This gear idles on a 1 mm steel shaft that belongs to the servo's slow output. It also passes on any push on the output: a thumb gives 30 N.

Heights are from the crescent seat it stands on, 3.4 mm across outside and 2.2 inside. The output gear rests on its top at 3.45 mm, with a 1.2 mm countersunk mouth round the shaft.

Both partners turn on one axis, 4.2 mm away. The lower is a nylon pinion that drives this gear: 11 teeth, module 0.2, shift +0.3, from −0.35 to 1.35, ratio 31:11, 4.5 N at stall. The upper is an acetal wheel to be driven: 29 teeth, module 0.2, shift −0.2, from 1.4 to 3.1, ratio 29:13, 9.8 N. The pressure angle is 25°, and parts may float 0.2 mm. The case leaves 6.8 mm across. We need 200,000 a year. In this maker's tools long acetal pinions need about 0.6 mm of plastic under the teeth.

Thrust and torque meet in this gear. The 30 N comes down on the ring at its upper end, between a 2.18 mm outside and the 1.2 mm mouth above. That is about 2.6 mm², or 12 MPa, which acetal bears easily. The ring stands 0.05 mm above the teeth, so they take none of the push.

The ratios give a wheel of 31 teeth and a pinion of 13. At module 0.2 the wheel is 6.48 mm across and just fits the space. Its 1.05 mm face leaves 0.35 mm below the next wheel. Thirteen teeth leave 0.59 mm of plastic between the 1.02 mm bore and the tooth roots, enough for the mould to fill.

It is injection moulded through three gates. I set them on a radius of 2.2 mm, in dimples 0.2 mm deep, so that they lie outside the 3.4 mm seat and the whole seat stays smooth.

The part in build123d (millimetres):

```python
"""Third gear."""

import math
from collections import namedtuple
from build123d import *

DECK = 12.3  # top of the gear deck
FIT = 0.02
SEAT_FIT = 0.01  # the thrust ring lies this far inside the tooth roots
END_PLAY = 0.2  # over each stack of gears; four sizes at most set it, so it lies between 0.08 and 0.32
ROOM = 0.15  # between what must not meet when the case is screwed shut
LEAD_IN = 0.1
Mesh = namedtuple("Mesh", "module pinion wheel shift face centres")
AXLE_PITCH = 4.2  # from this gear's axis to that of its two partners, short enough for the wheels to fit inside the walls
MESHES = [
    Mesh(0.15, 9, 30, 0.1, 0.7, 2.925),
    Mesh(0.15, 10, 41, 0.1, 0.6, 3.825),
    Mesh(0.2, 11, 31, 0.3, 1.05, AXLE_PITCH),
    Mesh(0.2, 13, 29, 0.2, 1.7, AXLE_PITCH),
    Mesh(0.25, 11, 23, 0.1, 2.95, AXLE_PITCH),
]
PRESSURE_ANGLE, BACKLASH, ROOT_GAP = 25, 0.03, 0.04
WHEEL_GAP, THRUST_RING_H = END_PLAY + ROOM, 0.05  # a wheel that floats up still clears the next
GATES, GATE_DIMPLE_D, GATE_DIMPLE_DEPTH = 3, 0.75, 0.2  # the gate stubs lie sunk in a ring of dimples
THIRD_GATE_R = 2.2
STACK = [DECK + ROOM + sum(mesh.face + WHEEL_GAP for mesh in MESHES[1:k]) for k in range(1, len(MESHES))]
LEVELS = [STACK[1], *STACK]  # underside of each wheel; the first gear stands pinion down, its wheel level with the third
POT_SHAFT_D = 1
ON = (Align.CENTER, Align.CENTER, Align.MIN)
UNDER = (Align.CENTER, Align.CENTER, Align.MAX)


def polar(radius, degrees):
    return radius * math.cos(math.radians(degrees)), radius * math.sin(math.radians(degrees))


def mouth(d, size=LEAD_IN):
    """A lead-in chamfer at the current locations, for a hole of diameter d that opens up or down."""
    Cone(d / 2 + size, d / 2 - size, 2 * size, align=ON, mode=Mode.SUBTRACT)
    Cone(d / 2 - size, d / 2 + size, 2 * size, align=UNDER, mode=Mode.SUBTRACT)


def root_radius(module, teeth, shift):
    return module * (teeth / 2 - 1 + shift) - ROOT_GAP


def tip_radius(module, teeth, shift):
    return module * (teeth / 2 + 1 + shift)


def wheel_shift(mesh):
    """The wheel's shift makes up the centre distance."""
    return mesh.centres / mesh.module - (mesh.pinion + mesh.wheel) / 2 - mesh.shift


def gear_outline(module, teeth, shift, turn):
    """Involute teeth with round roots; the middle of one tooth lies at the angle turn."""
    pressure = math.radians(PRESSURE_ANGLE)
    base = module * teeth / 2 * math.cos(pressure)
    root, tip = root_radius(module, teeth, shift), tip_radius(module, teeth, shift)
    foot = max(base, root + 0.35 * module)
    flank = (foot, foot + 0.45 * (tip - foot), tip)
    step = 360 / teeth

    def half_tooth(radius):
        roll = math.acos(base / radius)
        at_pitch = (math.pi / 2 + 2 * shift * math.tan(pressure) - BACKLASH / module / 2) / teeth
        return math.degrees(at_pitch + math.tan(pressure) - pressure - math.tan(roll) + roll)

    rising = [polar(r, -half_tooth(r)) for r in flank]
    falling = [polar(r, half_tooth(r)) for r in reversed(flank)]
    with BuildLine() as tooth:
        ThreePointArc(*rising)
        Line(rising[-1], falling[0])
        ThreePointArc(*falling)
        ThreePointArc(falling[-1], polar(root, step / 2), polar(foot, step - half_tooth(foot)))
    with BuildSketch() as gear:
        make_face([edge.rotate(Axis.Z, turn + k * step) for k in range(teeth) for edge in tooth.edges()])
    return gear.sketch


def pinion_outline(mesh, toward):
    """The pinion of a mesh, with a tooth toward its wheel."""
    return gear_outline(mesh.module, mesh.pinion, mesh.shift, toward)


def wheel_outline(mesh, toward):
    """The wheel of a mesh, with a gap toward its pinion."""
    return gear_outline(mesh.module, mesh.wheel, wheel_shift(mesh), toward + 180 / mesh.wheel)


def gate_dimples(radius):
    """A ring of dimples in the face at z = 0, each deeper than the stub of its gate."""
    with PolarLocations(radius, GATES):
        Cone(GATE_DIMPLE_D / 2, (GATE_DIMPLE_D - GATE_DIMPLE_DEPTH) / 2, GATE_DIMPLE_DEPTH, align=ON, mode=Mode.SUBTRACT)


stage = 2
axle_d = POT_SHAFT_D
driven_from = 0
drives_to = 0
height = LEVELS[4] - LEVELS[2]
gate_radius = THIRD_GATE_R

driven, driving = MESHES[stage], MESHES[stage + 1]
with BuildPart() as gear:
    extrude(wheel_outline(driven, driven_from), amount=driven.face)
    extrude(pinion_outline(driving, drives_to), amount=height - THRUST_RING_H)
    Cylinder(root_radius(driving.module, driving.pinion, driving.shift) - SEAT_FIT, height, align=ON)
    Cylinder((axle_d + FIT) / 2, height, align=ON, mode=Mode.SUBTRACT)
    mouth(axle_d + FIT)
    gate_dimples(gate_radius)

result = gear.part
```
